This link joins a small robot's shoulder and elbow, 210 mm apart. Datum: shoulder axis at mid-width; Z to the elbow, X forward, Y left.

A turret head (82 mm wide, radius 52) and an elbow lug (82 mm, radius 42) turn inside it. Left side: shoulder gear seated at Y53, pilot 63, six M4 on 71; elbow gear at Y50, pilot 54, flange 68, eight M3 on 61. Right side, Y−53: on each axis a journal, pilot 44, four M4 on 56. Stop pins enter there at Z40 (10 mm) and Z176.5 (8 mm).

Two motors, 40 mm square, lie crosswise at Z88.3 and Z136.5; their plates sit at Y53 on M3 screws at X±26.5, 15.5 mm either side. Covers wrap both edges, with inner end radii 51.5 and 40.5, on M3 posts at X/Z 37/179, −25/178, 46/41 and −28/41. Cable clips: X38, Z80 and Z145, right. Earth screw: M4 at X29, Z112, right. A 3 mm gauge pin, by which the shoulder is set at 0° and the elbow at 90°, passes through the right cheek at X0, Z−42 (shoulder) and Z246 (elbow).

Peak torque 70 N m at the shoulder, 36 at the elbow. 800 yearly.

Two joints turn inside the link and two motors lie across it, so it becomes an H: two cheeks joined by a hollow box. That shape is sand cast in A356; from solid, most of the block would be cut away.

The cheeks are 10 mm thick at their middle and stand 86 mm apart, 2 mm clear of head and lug on each side. Their inner faces open slightly for draft. The box runs from Z60 to Z164, short of both joints, and has a 44 × 92.5 mm window straight through, in which both motors fit side by side. Its thinnest wall is 4.5 mm.

All four seats are bored in one set-up, because gear and journal must share an axis. The elbow gear's flange is let in 3 mm to reach its seat at Y50. At 70 N m each of the six M4 shoulder screws sees 70 / (6 × 0.0355) = 330 N. The cheek edges are milled all round, 1 mm inside the covers.

The model, in FreeCAD:

```python
"""Upper arm."""

import math
import FreeCAD as App
import Part
from FreeCAD import Vector

UPPER_ARM = 210
DRAFT = 1.2
SLOPE = math.tan(math.radians(DRAFT))
LEAD_IN = 0.5
STOP_SEAT = {8: 7.98, 10: 9.98}  # undersize reamers, so that every stop pin is tight
PITCH = {3: 0.5, 4: 0.7}
POINT = 0.5 / math.tan(math.radians(59))
HUB_WEB = (19, 27)
SHOULDER_R, ELBOW_R, ARM_BACK, ARM_FRONT_R, ARM_WAIST_R = 54, 43, -34, 1500, 8
CHEEK_IN, CHEEK_OUT, CHEEK_INSET = 43, 53, 3.5
ARM_BOX, ARM_BLEND = [(0, 60), (28, 61), (35, 90), (26, 163), (0, 164), (-26.5, 163), (-26.5, 61)], 3.5
ARM_WINDOW = [(-22, 66), (22, 66), (22, 158.5), (-22, 158.5)]
ARM_COVER_SCREWS = [(37, 179), (-25, 178), (46, 41), (-28, 41)]
ARM_CLIP_X, ARM_CLIP_Z, ARM_EARTH_AT = 38, (80, 145), (29, 112)
SIX, EIGHT, FOUR = range(0, 360, 60), [22.5 + a for a in range(0, 360, 45)], range(45, 360, 90)
REDUCER = {
    "J2": {"pilot_d": 63, "pcd": 71, "angles": SIX},
    "J3": {"flange_d": 68, "pilot_d": 54, "body": 22, "pcd": 61, "angles": EIGHT},
}
BELT = {
    "J2": {"wheel": 32, "pinion": 20, "length": 255},
    "J3": {"wheel": 24, "pinion": 20, "length": 213},
}
BELT_PITCH = 3
ARM_JOURNAL = {"pilot_d": 44, "pcd": 56}
STOP = {"J2": {"radius": 40, "pin": 10}, "J3": {"radius": 33.5, "pin": 8}}
GAUGE_PIN, DATUM = 3, {"J2": (42, 270), "J3": (36, 90)}
ARM_PLATE_BOLTS = [(x, y) for x in (-26.5, 26.5) for y in (-15.5, 15.5)]


def centres(axis):
    """Distance from motor to reducer at which the belt is taut."""
    belt = BELT[axis]
    free = belt["length"] - BELT_PITCH * (belt["wheel"] + belt["pinion"]) / 2
    step = BELT_PITCH * (belt["wheel"] - belt["pinion"]) / math.pi
    return (free + math.sqrt(free**2 - 2 * step**2)) / 4


def ring(y, z, pcd, angles, start=0):
    """Points around an axis along Y, with angles from the front upwards."""
    turns = [math.radians(start + a) for a in angles]
    return [(pcd / 2 * math.cos(a), y, z + pcd / 2 * math.sin(a)) for a in turns]


def datum(axis, z):
    """A hole for the gauge pin, in a face that is centred on the axis."""
    radius, angle = DATUM[axis]
    return ("ream", ring(-CHEEK_OUT, z, 2 * radius, [angle]), GAUGE_PIN, CHEEK_OUT - CHEEK_IN, True)


def flange_bolts(axis, y, z):
    reducer = REDUCER[axis]
    return ring(y, z, reducer["pcd"], reducer["angles"], 90)


CHEEK = CHEEK_OUT - CHEEK_IN
ARM_PLATES = [centres("J2"), UPPER_ARM - centres("J3")]
ARM_JOURNALS = [(0, -CHEEK_OUT, z) for z in (0, UPPER_ARM)]
ARM_CLIPS = [(ARM_CLIP_X, -CHEEK_OUT, z) for z in ARM_CLIP_Z]
ARM_TAG = (ARM_EARTH_AT[0], -CHEEK_OUT, ARM_EARTH_AT[1])
ARM_POST_TAPS = [(x, y, z) for y in (CHEEK_OUT, -CHEEK_OUT) for x, z in ARM_COVER_SCREWS]
ARM_PLATE_TAPS = [(x, CHEEK_OUT, z + y) for z in ARM_PLATES for x, y in ARM_PLATE_BOLTS]
ARM_JOURNAL_TAPS = [p for x, y, z in ARM_JOURNALS for p in ring(y, z, ARM_JOURNAL["pcd"], FOUR)]
ARM_STOP_PINS = [("ream", [(0, -CHEEK_OUT, z)], STOP_SEAT[STOP[axis]["pin"]], CHEEK, True)
                 for axis, z in (("J2", STOP["J2"]["radius"]), ("J3", UPPER_ARM - STOP["J3"]["radius"]))]
ELBOW_SEAT = HUB_WEB[1] + 1 + REDUCER["J3"]["body"]
# kind, places, diameter, depth, through
UPPER_ARM_CUTS = [
    ("bore", [(0, CHEEK_OUT, 0)], REDUCER["J2"]["pilot_d"], CHEEK, True),
    ("tap", flange_bolts("J2", CHEEK_OUT, 0), 4, CHEEK, True),
    ("pocket", [(0, CHEEK_OUT, UPPER_ARM)], REDUCER["J3"]["flange_d"] + 1, CHEEK_OUT - ELBOW_SEAT, False),
    ("bore", [(0, ELBOW_SEAT, UPPER_ARM)], REDUCER["J3"]["pilot_d"], ELBOW_SEAT - CHEEK_IN, True),
    ("tap", flange_bolts("J3", ELBOW_SEAT, UPPER_ARM), 3, ELBOW_SEAT - CHEEK_IN, True),
    ("bore", ARM_JOURNALS, ARM_JOURNAL["pilot_d"], CHEEK, True),
    datum("J2", 0),
    datum("J3", UPPER_ARM),
    ("tap", ARM_JOURNAL_TAPS, 4, CHEEK, True),
    *ARM_STOP_PINS,
    ("tap", ARM_POST_TAPS, 3, 6, False),
    ("tap", ARM_PLATE_TAPS, 3, 6.5, False),
    ("tap", ARM_CLIPS, 3, 5.5, False),
    ("tap", [ARM_TAG], 4, 8.5, False),
]


def polygon(points, y, corner):
    """A face at y with rounded corners, from points in a side view (x, z)."""
    points = [Vector(x, y, z) for x, z in points]
    arcs = []
    for before, point, after in zip(points[-1:] + points[:-1], points, points[1:] + points[:1]):
        a = (before - point).normalize()
        b = (after - point).normalize()
        half = a.getAngle(b) / 2
        reach = corner / math.tan(half)
        middle = (a + b).normalize() * (corner / math.sin(half) - corner)
        arcs.append((point + a * reach, point + middle, point + b * reach))
    edges = []
    for arc, following in zip(arcs, arcs[1:] + arcs[:1]):
        edges.append(Part.Arc(*arc).toShape())
        edges.append(Part.LineSegment(arc[2], following[0]).toShape())
    return Part.Face(Part.Wire(edges))


def hole_form(place, kind, d, depth, through):
    """What the tools leave of one hole."""
    mouth = Vector(*place)
    down = Vector(0, -1 if mouth.y > 0 else 1, 0)
    r = d / 2
    if through:
        depth += 1  # runs out into the gap between the cheeks
    tools = [Part.makeCylinder(r, depth, mouth, down)]
    if kind in ("bore", "ream"):
        tools.append(Part.makeCone(r + LEAD_IN, r, LEAD_IN, mouth, down))
    if kind == "tap" and not through:
        core, bottom = d - PITCH[d], depth + 2 * PITCH[d]
        tools.append(Part.makeCylinder(core / 2, bottom, mouth, down))
        tools.append(Part.makeCone(core / 2, 0, POINT * core, mouth + down * bottom, down))
    return tools


def machine(part, cuts):
    """Cuts the features into the part."""
    for kind, places, d, depth, through in cuts:
        part = part.cut([tool for place in places for tool in hole_form(place, kind, d, depth, through)])
    return part


def arm_outline(y, inset):
    """Two round ends, joined by a long arc in front and a set-in straight behind."""
    lower, upper = ARM_FRONT_R - SHOULDER_R, ARM_FRONT_R - ELBOW_R
    z = (UPPER_ARM**2 + lower**2 - upper**2) / (2 * UPPER_ARM)
    pivot = Vector(-math.sqrt(lower**2 - z**2), y, z)
    low, high = [pivot + (Vector(0, y, end) - pivot).normalize() * (ARM_FRONT_R - inset) for end in (0, UPPER_ARM)]
    front = pivot + ((low + high) * 0.5 - pivot).normalize() * (ARM_FRONT_R - inset)
    big, small, back = SHOULDER_R - inset, ELBOW_R - inset, ARM_BACK + inset
    waist_r = ARM_WAIST_R + inset

    waists = []
    for end, radius, way in ((UPPER_ARM, small, -1), (0, big, 1)):
        hub = Vector(0, y, end)
        rise = math.sqrt((radius + waist_r)**2 - (back - waist_r)**2)
        centre = Vector(back - waist_r, y, end + way * rise)
        on_round = hub + (centre - hub).normalize() * radius
        on_back = Vector(back, y, centre.z)
        middle = centre + ((on_round + on_back) * 0.5 - centre).normalize() * waist_r
        waists.append((on_round, middle, on_back))
    top, bottom = waists

    return Part.Face(Part.Wire([
        Part.Arc(low, front, high).toShape(),
        Part.Arc(high, Vector(0, y, UPPER_ARM + small), top[0]).toShape(),
        Part.Arc(*top).toShape(),
        Part.LineSegment(top[2], bottom[2]).toShape(),
        Part.Arc(bottom[2], bottom[1], bottom[0]).toShape(),
        Part.Arc(bottom[0], Vector(0, y, -big), low).toShape(),
    ]))


def upper_arm_skin():
    skin = arm_outline(-CHEEK_OUT, CHEEK_INSET).extrude(Vector(0, 2 * CHEEK_OUT, 0))
    wide = CHEEK_IN + SLOPE * SHOULDER_R
    gap = [(0, CHEEK_IN), (SHOULDER_R, wide), (SHOULDER_R, -wide), (0, -CHEEK_IN), (-SHOULDER_R, -wide), (-SHOULDER_R, wide)]
    gap = Part.makePolygon([Vector(x, y, -2 * UPPER_ARM) for x, y in gap + gap[:1]])
    skin = skin.cut(Part.Face(gap).extrude(Vector(0, 0, 4 * UPPER_ARM)))
    half = CHEEK_OUT - 2
    skin = skin.fuse(polygon(ARM_BOX, -half, 6).extrude(Vector(0, 2 * half, 0)))

    # the edges where the box meets the insides of the cheeks
    blend = []
    for edge in skin.Edges:
        c = edge.CenterOfMass
        if -27 < c.x < 35.5 and 59 < c.z < 165 and CHEEK_IN - 1 < abs(c.y) < CHEEK_IN + 2:
            blend.append(edge)
    return skin.makeFillet(ARM_BLEND, blend)


def upper_arm_room():
    return polygon(ARM_WINDOW, -CHEEK_OUT, 2.5).extrude(Vector(0, 2 * CHEEK_OUT, 0))


def make_upper_arm():
    arm = upper_arm_skin().cut(upper_arm_room())
    return machine(arm, UPPER_ARM_CUTS)


result = make_upper_arm()
Part.show(result)
```
